For a below-knee wearer: the shell round the lower leg, with a pin lock bolted beneath it. Heights are from its underside, on the lock's axis.

- Limb in its liner: round, about 105 mm across at 120 mm, centred 8 mm outward; about 112 mm across at 280 mm, centred 1 mm inward; narrowing to its end at 47 mm.
- Lock housing below: flat, 56 mm across, four M5 screws on a 28 mm square.
- A dished plate inside clamps the floor: 12 mm high, 52 mm across its foot, 53.8 mm across its top, bedded in 0.5 mm of adhesive.
- A 12 mm bush passes through the centre.
- The kneecap and the hollow of the knee stay free. The kneecap faces 35 degrees inward of the toes' direction.
- Each step: 1,330 N and 119 N m at the floor.
- The fitter should see the pin enter.
- 300 a year, each for one limb.

Clear PETG, drawn hot over a model of the limb, shows the pin and needs no permanent tool.

The model has to come out in one piece. The shape therefore widens upward by at least 1.2 degrees a side along a line that leans 3 degrees from the lock's axis, which follows the limb's shift from outward to inward.

At the bottom a neck, 53 mm across inside, surrounds the clamp plate. It grows in two small steps, each wider than the one below, so they also release. With a 4 mm wall the neck carries a step's moment at 119,000 / (π x 28.5² x 4) = 12 MPa, before any thinning in the draw.

The floor has a 12.5 mm hole for the bush and four of 5.5 mm for the screws. The brim rises to about 364 mm beside the knee, for side hold, and drops to about 270 mm behind it, so the knee can bend.

The model, in build123d:

```python
"""Shin socket. A clear sheet, drawn hot over the model of one wearer's limb, and trimmed. X points outward, and the toes point to -Y."""

import functools
from math import acos, atan2, copysign, cos, hypot, pi, radians, sin, sqrt, tan
from build123d import *

SIDES = (-1, 1)
UP = (0, 0, 1)
LOCK_BOLTS = 28
GUIDE_BUSH = 12
SHIN_ROWS = [(14, 22.5, 24), (22.5, 31, 33), (33, 37.5, 42.5), (46, 40, 51.5), (62, 40.5, 60), (83, 40.5, 65.7), (120, 40.5, 68.2), (280, 40.5, 68.2), (315, 42, 68.2), (350, 44.5, 68.2),
             (380, 45.5, 68.2)]  # height, and the reach to the inner and the outer side of the line of draw, without draft
SHIN_WALL, SHIN_PULL, SHIN_DRAFT = 4, 3, 1.2  # the line of draw leans from the lock's axis by the second, in degrees
SHIN_BRIM, BRIM_TURN = [(-80, 307), (-18, 364, 40), (22, 364, 22), (40, 274, 20), (76, 268)], -35  # low under the kneecap and behind the knee
NECK_RINGS, NECK_TOP, NECK_DRAFT, NECK_BLEND = [(26.5, SHIN_WALL), (27.7, 9.5), (28.9, 15)], 32, 4.3, 2  # inside: the radius and height at which each ring begins


def outline(points):
    """A face through points (u, v); a third number is the radius of the arc that ends there, positive if it turns right."""
    edges = []
    for a, b in zip(points, [*points[1:], points[0]]):
        p, q = Vector(*a[:2]), Vector(*b[:2])
        if len(b) == 3:
            sag = b[2] - copysign(sqrt(max(b[2] ** 2 - (q - p).length ** 2 / 4, 0)), b[2])
            edges.append(Edge.make_three_point_arc(p, (p + q) / 2 + Vector(p.Y - q.Y, q.X - p.X).normalized() * sag, q))
        elif (q - p).length > 1e-6:
            edges.append(Edge.make_line(p, q))
    face = Face(Wire(edges))
    return face if face.normal_at().Z > 0 else -face


def blended(corners):
    """Points for outline() from corners (u, v); a third number rounds that corner."""
    points = []
    for k, c in enumerate(corners):
        if len(c) == 2:
            points.append(c)
            continue
        at = Vector(*c[:2])
        a, b = (at - Vector(*corners[k - 1][:2])).normalized(), (Vector(*corners[(k + 1) % len(corners)][:2]) - at).normalized()
        reach = c[2] * tan(acos(a.dot(b)) / 2)
        points += [tuple(at - a * reach)[:2], (*tuple(at + b * reach)[:2], copysign(c[2], -a.cross(b).Z))]
    return points


def half(*points):
    """The half section of a round piece about z, through points (diameter, z)."""
    return Plane.XZ * outline([(p[0] / 2, *p[1:]) for p in points])


def facing(at, way):
    return Plane(at, z_dir=way).location


def hole(at, along, d, depth, **more):
    """A drilled hole; more: tap, tap_depth, pitch, ream, countersink, flat (its floor)."""
    return {"at": list(at), "along": list(along), "d": d, "depth": depth, **more}


def drill(holes):
    """Cuts holes from the piece that is being built."""
    for h in holes:
        d, depth = h.get("ream", h["d"]), h["depth"]
        wall = [(h["tap"], 0), (h["tap"], h["tap_depth"]), (d, h["tap_depth"])] if "tap" in h else [(d, 0)]
        if "countersink" in h:
            wall = [(h["countersink"], 0), (wall[0][0], (h["countersink"] - wall[0][0]) / 2), *wall[1:]]
        section = half((0, 0), *wall, (d, depth), (0, depth + (0 if h.get("flat") else 0.3 * d)))
        add(facing(h["at"], h["along"]) * Solid.revolve(section, 360, Axis.Z), mode=Mode.SUBTRACT)


def smooth(rows, count):
    """Rows at even steps along curves that pass through the given rows and never overshoot them."""
    steps = [hypot(b[0] - a[0], max(abs(v - u) for u, v in zip(a[1:], b[1:]))) for a, b in zip(rows, rows[1:])]
    rates = [[(v - u) / h for u, v in zip(a, b)] for a, b, h in zip(rows, rows[1:], steps)]
    slopes = [rates[0], *([2 * p * q / (p + q) if p * q > 0 else 0 for p, q in zip(a, b)] for a, b in zip(rates, rates[1:])), rates[-1]]
    out = []
    for i in range(count):
        s, k = i * sum(steps) / (count - 1), 0
        while k < len(steps) - 1 and s > steps[k]:
            s, k = s - steps[k], k + 1
        t, h = s / steps[k], steps[k]
        out.append([(1 + 2 * t) * (1 - t) ** 2 * a + t * (1 - t) ** 2 * h * p + t * t * (3 - 2 * t) * b + t * t * (t - 1) * h * q for a, b, p, q in zip(rows[k], rows[k + 1], slopes[k], slopes[k + 1])])
    return out


def inset(rows, wall):
    """Round rows (height, x, y, radius), a wall further in."""
    near = [(rows[max(k - 1, 0)], rows[min(k + 1, len(rows) - 1)]) for k in range(len(rows))]
    leans = [atan2(b[3] - a[3], b[0] - a[0]) for a, b in near]
    return [(z + wall * sin(lean), x, y, r - wall * cos(lean)) for (z, x, y, r), lean in zip(rows, leans)]


def limb_body(rows):
    return Solid.make_loft([Wire.make_circle(r, Plane((x, y, z))) for z, x, y, r in rows])


def over(brim):
    """What lies above a socket's brim, as seen from the side."""
    return outline([*blended(brim), (brim[-1][0], 450), (brim[0][0], 450)])


LOCK_SCREWS = [(u * LOCK_BOLTS / 2, v * LOCK_BOLTS / 2) for u in SIDES for v in SIDES]
SHIN_OUTSIDE = [(z, (outer - inner) / 2 - z * tan(radians(SHIN_PULL)), 0, (inner + outer) / 2 + z * tan(radians(SHIN_DRAFT))) for z, inner, outer in smooth(SHIN_ROWS, 60)]
SHIN_HOLES = [hole((*at, 0), UP, d, SHIN_WALL + 1) for at, d in (((0, 0), GUIDE_BUSH + 0.5), *((at, 5.5) for at in LOCK_SCREWS))]


def neck_ring(r, z, out):
    """The half section of one of the neck's rings, grown outward from the model."""
    draft = radians(NECK_DRAFT)
    r, z = r + out * tan(pi / 4 - draft / 2), z - out
    return Plane.XZ * outline(blended([(0, z), (r, z, NECK_BLEND + out), (r + (NECK_TOP - z) * tan(draft), NECK_TOP), (0, NECK_TOP)]))


@functools.cache
def shin_body(out):
    """The model of the limb and the lock's dummy, with a wall on it."""
    with BuildPart() as body:
        add(limb_body(inset(SHIN_OUTSIDE, SHIN_WALL - out)))
        for ring in NECK_RINGS:
            revolve(neck_ring(*ring, out), Axis.Z)
    return body.part


def over_shin_brim():
    return Solid.extrude(Plane.YZ.offset(-100) * over(SHIN_BRIM), (200, 0, 0)).rotate(Axis.Z, BRIM_TURN)


outside, model = shin_body(SHIN_WALL), shin_body(0)
with BuildPart() as socket:
    add(outside)
    add(model, mode=Mode.SUBTRACT)
    add(over_shin_brim(), mode=Mode.SUBTRACT)
    drill(SHIN_HOLES)

result = socket.part
```
